- Clamps a soft silicone lip to the bottom of a robot cleaner's dust box, from inside.
- Datum: the inner face of the box's bottom, z = 0, and the line of three posts, y = 0, with y toward the lip.
- The bottom is only 1.4 mm thick. Posts for tapping screws 2.6 × 8 stand on it at 27 mm pitch, 5.5 mm across and 7.2 high.
- The lip's foot is 68 mm long and 1 mm thick, and lies on the bottom from y 4.3 to 6.7. Beyond 6.7 it hangs over a slit and has no support. It should be squeezed by about 20 %, evenly, and no more however hard the screws are driven.
- A chimney wall stands at y 9. At one end, the box's wall stands 37.8 mm from the middle post.
- The strip takes up dust room, and dirt must slide off it when the box is emptied.
- 100,000 a year.

The posts are far taller than the lip's foot, so the strip is a hollow cover over them: 75 × 12.6 mm, 8.6 high, with 1.4 mm walls and top. At that length it clears the box's end wall by 0.3 mm. Three 2.9 mm holes in the top take the screws, which pull it down without a screw in the thin bottom.

The front wall does the clamping. It runs from y 4.9 to 6.3, where the foot still has the bottom beneath it. A notch 0.8 mm high and 68.4 mm long along that wall squeezes the 1 mm foot by 20 %. The rest of the rim stands on the bottom, so the screws cannot squeeze harder.

ABS is stiff enough for this span, and at this volume it is moulded. Everything draws straight down. The walls have 1° of draft, inside and out; the notch and the holes, at most 1.4 mm deep, have none. The upper edges are rounded by 0.8 mm so that dust falls off.

The model, in build123d:

```python
"""Lip strip. Heights are taken from the ground under the robot: the inner face of the box's bottom is at z = 6.4."""

from build123d import *

THIN = 1.4  # inner mouldings
DRAFT = 1
RIB_DRAFT = 0.6  # ribs, bosses, bores and the deep dust box
PLAY = 0.2  # running fits on the diameter, and slip fits a side
PILOT_DEPTH = 7.2
CLEAR_D = 2.9
UNDER_Z = 5  # ground clearance
BOX_FLOOR_Z = UNDER_Z + THIN
LIP_L = 68
LIP_T = 1
LIP_FOOT = 4
STRIP_L, STRIP_W, STRIP_Y, STRIP_PITCH = 75, 12.6, 5.2, 27
STRIP_Z, STRIP_FOOT_Z = BOX_FLOOR_Z + PILOT_DEPTH, BOX_FLOOR_Z + 0.8 * LIP_T  # it squeezes the lip's foot on the floor, behind the blade


def shifted(points, by):
    return [(x + by[0], y + by[1]) for x, y in points]


STRIP_POSTS = [(k * STRIP_PITCH, STRIP_Y) for k in (-1, 0, 1)]
CENTRE = (0, 0)


def discs(points, d):
    with BuildSketch() as plan:
        with Locations(*points):
            Circle(d / 2)
    return plan.sketch


def pads(points, length, width, corner=0):
    with BuildSketch() as plan:
        with Locations(*points):
            RectangleRounded(length, width, corner) if corner else Rectangle(length, width)
    return plan.sketch


def drafted(plan, z0, z1, draft=RIB_DRAFT, mode=Mode.ADD):
    """Extrudes a plan from z0 up or down to z1, narrowing by the draft on its way."""
    faces = [face if face.normal_at().Z > 0 else -face for face in plan.faces()]
    upward = extrude(faces, abs(z1 - z0), taper=draft, mode=Mode.PRIVATE)
    prism = Pos(0, 0, z0) * (upward if z1 > z0 else upward.mirror(Plane.XY))
    return prism if mode == Mode.PRIVATE else add(prism, mode=mode)


def cut(plan, z0, z1, draft=0):
    return drafted(plan, z0, z1, draft, Mode.SUBTRACT)


def lip_notch():
    return pads([(0, STRIP_W / 2)], LIP_L + 2 * PLAY, 2 * (LIP_FOOT - LIP_T - 0.6))


with BuildPart() as strip:
    drafted(pads([CENTRE], STRIP_L, STRIP_W, 3), BOX_FLOOR_Z, STRIP_Z + THIN, DRAFT)
    fillet(strip.edges().group_by(Axis.Z)[-1], 0.8)
    cut(pads([CENTRE], STRIP_L - 2 * THIN, STRIP_W - 2 * THIN, 3 - THIN), BOX_FLOOR_Z, STRIP_Z, DRAFT)
    cut(lip_notch(), BOX_FLOOR_Z, STRIP_FOOT_Z)
    cut(discs(shifted(STRIP_POSTS, (0, -STRIP_Y)), CLEAR_D), STRIP_Z, STRIP_Z + THIN)

result = strip.part
```
